A small quadcopter stands on two of these, one along each side, and 100,000 are needed a year. With the origin at the craft's centre, level with the seats under its belly, this skid's seats lie at x 35.4, y ±35.4 mm; each has a round well, 4.5 mm at the mouth and narrowing to 4.2 mm, with 11.9 mm free below a screw head, and a hole for a 1.7 mm tapping screw at x 29.4 mm. A camera aerial hangs 32.7 mm below the seats and must clear the floor by 20 mm, and in a hard landing one skid takes 14.4 N.

The floor must lie at least 52.7 mm below the seats; I make it 60.5 mm. The skid is one PP loop: two legs and a floor bar about 80 mm long. The legs splay to x 43.5 mm for a wider stance.

That splay bends the top of each leg: 7.2 N × 8.1 mm = 58 N mm. A peg 8 mm long goes up the well and takes this moment. At about 4.3 mm thick it sees some 7.5 MPa, which PP carries easily. The screw beside it only keeps the peg in, so the pad's end is forked round it and needs no exact pitch.

The bar is 4.4 mm wide and 3.8 mm deep, with a channel along its inner side. The channel saves mass and avoids a thick core that would sink. As it opens sideways, the skid can be moulded lying on its side without slides.

CAD program (CadQuery, mm):

```python
"""Skid. Heights count from the floor, so the seats lie at z 60.5; x and y are the brief's."""

import math
import cadquery as cq

SEAM = 75
DRAFT = 0.6
CLEAR_D = 1.9
UNDER_HEAD = 1.2
SOCKET_U, SOCKET_Z = 50, -14.5  # one screw above each skid peg
SOCKET_XY = SOCKET_U / math.sqrt(2)
PAD, PAD_X = (16, 8, 1.6), -1
SKID_BAR = 3.8
SKID = [(36.5, SOCKET_XY, SEAM + SOCKET_Z - 0.7, 9.5, 4), (39, 36, 51, 6.6, 3.8), (41.3, 36.8, 41, 5, 3.4), (42.6, 37.6, 31, 4.4, 3.2), (43.2, 38.3, 21, 4.4, 3.2), (43.5, 38.6, 11.5, 4.4, 3.4), (43.5, 36.6, 4.8, 4.4, SKID_BAR), *((43.5, y, SKID_BAR / 2, 4.4, SKID_BAR) for y in (30, 20, 10, 0))]
CHANNEL = [(1, 0), (0.92, 0.55), (0.58, 0.91), (0, 1), (-0.55, 0.96), (-0.92, 0.83), (-0.97, 0.53), (-0.72, 0.37), (-0.42, 0.27), (-0.3, 0)]  # half its section, open to the inner side, in half widths and depths
PEG_D, PEG_L, PAD_SCREW_X = 4.2, 8, -6  # a long peg in a screw's well takes each leg's bending, and a screw in the pad's forked end keeps it in


def slopes(table):
    rates = [[(q - p) / (b[0] - a[0]) for p, q in zip(a, b)] for a, b in zip(table, table[1:])]
    return [rates[0], *([2 * p * q / (p + q) if p * q > 0 else 0 for p, q in zip(a, b)] for a, b in zip(rates, rates[1:])), rates[-1]]


def along(table, s):
    """The values of a table at s, on a smooth curve that never overshoots them."""
    k = min(max(sum(row[0] <= s for row in table) - 1, 0), len(table) - 2)
    step = table[k + 1][0] - table[k][0]
    t, ends = (s - table[k][0]) / step, zip(table[k], table[k + 1], *slopes(table)[k : k + 2])
    return [a + t * t * (3 - 2 * t) * (b - a) + t * (1 - t) * step * ((1 - t) * p - t * q) for a, b, p, q in ends][1:]


def pin(d, tip, root):
    """A drafted boss or cored hole along z, d across at its tip."""
    long = abs(tip - root)
    return cq.Workplane(obj=cq.Solid.makeCone(d / 2 + long * math.tan(math.radians(DRAFT)), d / 2, long, cq.Vector(0, 0, root), cq.Vector(0, 0, tip - root)))


def stations(rows, each):
    """Rows with others between them, and the way that the rows run at each."""
    table = [(k, *row) for k, row in enumerate(rows)]
    return [(along(table, k / each), [q - p for p, q in zip(along(table, k / each - 0.01), along(table, k / each + 0.01))]) for k in range(each * (len(rows) - 1) + 1)]


rows = SKID + [(x, -y, *rest) for x, y, *rest in SKID[-2::-1]]
path = [(cq.Vector(x, y, z), cq.Vector(wide / 2, 0, 0), cq.Vector(0, -up, on).normalized() * (deep / 2)) for (x, y, z, wide, deep), (_, on, up, *_) in stations(rows, 2)]
outline = CHANNEL + [(a, -b) for a, b in CHANNEL[-2:0:-1]]
top = SEAM + SOCKET_Z

fork = (
    cq.Sketch()
    .push([(PAD_X, 0)])
    .ellipse(PAD[0] / 2, PAD[1] / 2)
    .reset()
    .push([(PAD_SCREW_X - 3, 0)])
    .slot(6, CLEAR_D, mode="s")
    .reset()
)
# drafted toward its ends
drafted = (
    cq.Workplane("XZ")
    .polyline([(0, top), (-10, top - 0.1), (-10, top - PAD[2] + 0.1), (0, top - PAD[2]), (10, top - PAD[2] + 0.1), (10, top - 0.1)])
    .close()
    .extrude(5, both=True)
)
bore = PEG_D + 2 * (-UNDER_HEAD - SOCKET_Z - PEG_L) * math.tan(math.radians(DRAFT))  # the well's, at the peg's tip
pad = (
    cq.Workplane("XY", origin=(0, 0, top + 1))
    .placeSketch(fork)
    .extrude(-PAD[2] - 2)
    .intersect(drafted)
    .union(pin(bore - 0.15, top + PEG_L, top - 1))
    .faces(">Z")
    .edges()
    .chamfer(0.4)
)

sections = [
    cq.Wire.assembleEdges([cq.Edge.makeSpline([centre + across * a + deep * b for a, b in outline], periodic=True, parameters=list(range(len(outline) + 1)))])
    for centre, across, deep in path
]
skid = cq.Workplane(obj=cq.Solid.makeLoft(sections))
for way in (1, -1):
    skid = skid.union(pad.translate((SOCKET_XY, way * SOCKET_XY, 0)))

result = skid
```
